One side wall of a granulator's stainless cabinet carries a rack outside and an air plate inside, and has to keep out splashes to IP54. Given as millimetres back and up from the cabinet's lower front corner, its outline runs 0/0, 700/0, 700/1200, 471.8/1200, 345/940, 345/720, 0/720; the 1.9 mm sheets of front, deck, console, rear and floor end 16 mm short of its outer face, except that the deck reaches out to that face from 330 to 347 back, and 40 mm frame posts with 5 mm corners stand against its inside. M8 screws hold the rack at 492 and 626 back, 1,097 up, and the air plate at 511 and 645 back, 905 up, each counted as 5 kg and doubled for a jolt, or 98 N; the rack reaches 125 mm out and bears on the wall down to 88 mm below its screws; 30 walls are needed a year.

The neighbouring sheets stop 16 mm short, so all seven edges of this wall are folded inward to meet them. That puts nearly every seam on a flat face, where it can be welded and dressed, and leaves a smooth bend at the cabinet's corner. The inside radius of 3 mm clears the posts' 5 mm corners.

It is 304 sheet, 1.9 mm like its neighbours, so the butted edges match. Laser cutting and folding need no tool of their own at 30 a year.

At the inner corner, 345/720, two full flanges would need the same metal in the flat blank. They therefore stop 0.6 mm short of it on the riser's edge and 15 mm on the deck's, and the deck's end fills the notch but for gaps of 2 × 3 mm and 3 × 2.5 mm beside it. Small reliefs at the other corners let the folds form; they and these gaps are welded shut.

Four 9 mm holes take the M8 screws. At 49 N a screw, the sheet bears 49 / (8 × 1.9) = 3 MPa at the holes. The rack also pulls its screws outward: with all its load at the mouth, by 98 × 125 / 88 = 139 N, or 70 N each. A strip of the sheet 100 mm wide, held only at the wall's edges 278 mm apart, then bends under 5,100 N mm, which gives 5,100 / (100 × 1.9² / 6) = 85 MPa; 304 yields at about 210 MPa.

The model, in CadQuery:

```python
"""Near side. x runs back, z up, and y inward from the wall's outer face; z = 0 is the floor, 100 below the cabinet's lower front corner."""

from math import radians, sqrt, tan
import cadquery as cq

SKIN = 1.9
DEPTH = 700
HEIGHT = 1300
SKIRT_Z, DECK_Z, KNEE_Z, RISER_X, SLOPE = 100, 820, 1040, 345, 26
TOP_X = RISER_X + (HEIGHT - KNEE_Z) * tan(radians(SLOPE))
BEND_R = 3
RELIEF = 0.6
RETURN = 16
TONGUE = 15
SIDE = [(0, SKIRT_Z), (DEPTH, SKIRT_Z), (DEPTH, HEIGHT), (TOP_X, HEIGHT), (RISER_X, KNEE_Z), (RISER_X, DECK_Z), (0, DECK_Z)]
PLATE_TOP = DECK_Z - SKIN
RACK_X = 559
RACK_Z = 1109
RACK_BOLTS = 134
RACK_BOLT_H = 88
AIR_X, AIR_Z = 578, 1005  # middle of the two screws under the rack, which carry the air plate


def beside(points, t):
    """The closed line that runs t to the left of the given one."""
    corners, out = [cq.Vector(*p) for p in points], []
    for k, p in enumerate(corners):
        ways = (p - corners[k - 1]).normalized(), (corners[(k + 1) % len(corners)] - p).normalized()
        a, b = (cq.Vector(-w.y, w.x) for w in ways)
        q = p + (a + b) * (t / (1 + a.dot(b)))
        out.append((q.x, q.y))
    return out


def tray(profile, depth, cut_back=None):
    """A skin panel in the plane y = 0, with each edge folded toward +y; cut_back shortens the flanges of an inside corner."""
    edge_r = BEND_R + SKIN
    web, inner = beside(profile, edge_r), beside(profile, SKIN)
    body = cq.Workplane("XZ").polyline(web).close().extrude(-SKIN)
    s = sqrt(0.5)
    for k in range(len(profile)):
        a, b, c, d = (cq.Vector(p[0], 0, p[1]) for line in (web, inner) for p in (line[k], line[(k + 1) % len(line)]))
        way = (b - a).normalized()
        across = cq.Plane(origin=a, xDir=cq.Vector(way.z, 0, -way.x), normal=way)
        start, end = (cut_back or {}).get(k, (0, 0))
        length = (b - a).Length
        first = start or (c - a).dot(way) + 0.2
        last = length - end if end else (d - a).dot(way) - 0.2
        start, end = start or RELIEF, end or RELIEF
        bend = (
            cq.Workplane(across)
            .workplane(offset=start)
            .moveTo(0, 0)
            .threePointArc((edge_r * s, edge_r * (1 - s)), (edge_r, edge_r))
            .lineTo(BEND_R, edge_r)
            .threePointArc((BEND_R * s, edge_r - BEND_R * s), (0, SKIN))
            .close()
            .extrude(length - start - end)
        )
        flange = (
            cq.Workplane(across)
            .workplane(offset=first)
            .polyline([(BEND_R, edge_r), (edge_r, edge_r), (edge_r, depth), (BEND_R, depth)])
            .close()
            .extrude(last - first)
        )
        body = body.union(bend).union(flange)
    return body


def side_panel():
    """At the inside corner the folds stop short; the deck's end lies in the notch, and this wall's own tongue reaches up to its underside"""
    edge_r = BEND_R + SKIN
    panel = tray(SIDE, RETURN, {4: (0, edge_r + RELIEF), 5: (TONGUE + edge_r, 0)})
    x0, x1 = RISER_X - TONGUE + 2, RISER_X + edge_r
    tongue = (
        cq.Workplane("XZ")
        .polyline([(x0, DECK_Z - edge_r), (x1, DECK_Z - edge_r), (x1, PLATE_TOP), (x0, PLATE_TOP)])
        .close()
        .extrude(-SKIN)
    )
    return panel.union(tongue)


holes = (
    cq.Workplane("XZ")
    .pushPoints([(x + k * RACK_BOLTS / 2, z) for x, z in ((RACK_X, RACK_Z + RACK_BOLT_H), (AIR_X, AIR_Z)) for k in (-1, 1)])
    .circle(9 / 2)
    .extrude(-SKIN)
)

result = side_panel().cut(holes)
```
